A self-driving cart for dry indoor floors needs a lengthwise member on each side of its battery, lying on the sheet floor and joining two cross beams whose facing sides are 520 mm apart. Measured from the middle of that gap, 20 mm square posts stand on it at 0 and +250 mm, with their feet 20 mm above the floor sheet. Either post can bring down 1,000 N when a full crate stands over it. On the top centreline it must offer M5 threads at -243 and -103 mm for an electronics panel and at +130 mm for a battery strap, all reached only from above. From its centreline there is 19 mm of room toward the battery and 12 mm toward a cable run. We need 400 a year.

The member is a short beam with a post in mid-span and three threads in its top. Square S235 tube, 20 x 20 x 1.5, matches the posts' feet and welds to floor, beams and posts without brackets. It is sawn to 520 mm, so it fills the gap between the beams.

The worst case is 1,000 N on the middle post. Taken as a bare tube on hinged ends, it sees 1,000 x 520 / 4 = 130,000 N mm. Over 607 mm³ that is 214 MPa, against a yield of 235 MPa. The welded ends and the floor sheet under it bring this down.

A 1.5 mm wall is too thin for an M5 thread, so the three places get 7 mm holes for blind rivet nuts. The holes go through the top wall only, and none lies under the middle post, where the bending is greatest.

CAD program (build123d, mm):

```python
"""Sill."""

from build123d import *

TUBE = 20
TUBE_WALL = 1.5
TUBE_R = 2
CASTER_X = 270
RIVET_NUT_D = 7
BATTERY_X = 130
PANEL_X = -173
PANEL_PITCH_X = 140
DOWN = (Align.CENTER, Align.CENTER, Align.MAX)
CUT = Mode.SUBTRACT


def drill_down(places, d, z, depth):
    """Upright holes in the piece that is being built, from z down."""
    with Locations(*[(x, y, z) for x, y in places]):
        Cylinder(d / 2, depth, align=DOWN, mode=CUT)


def tube_section(w, h):
    with BuildSketch() as section:
        RectangleRounded(w, h, TUBE_R)
        RectangleRounded(w - 2 * TUBE_WALL, h - 2 * TUBE_WALL, TUBE_R - TUBE_WALL, mode=CUT)
    return section.sketch


def tube_along_x(length, w=TUBE):
    extrude(Plane.YZ * tube_section(w, TUBE), length / 2, both=True)


SILL_L = 2 * CASTER_X - TUBE
SILL_HOLES = [(x, 0) for x in (PANEL_X - PANEL_PITCH_X / 2, PANEL_X + PANEL_PITCH_X / 2, BATTERY_X)]

with BuildPart() as part:
    tube_along_x(SILL_L)
    drill_down(SILL_HOLES, RIVET_NUT_D, TUBE / 2, TUBE / 2)

result = part.part
```
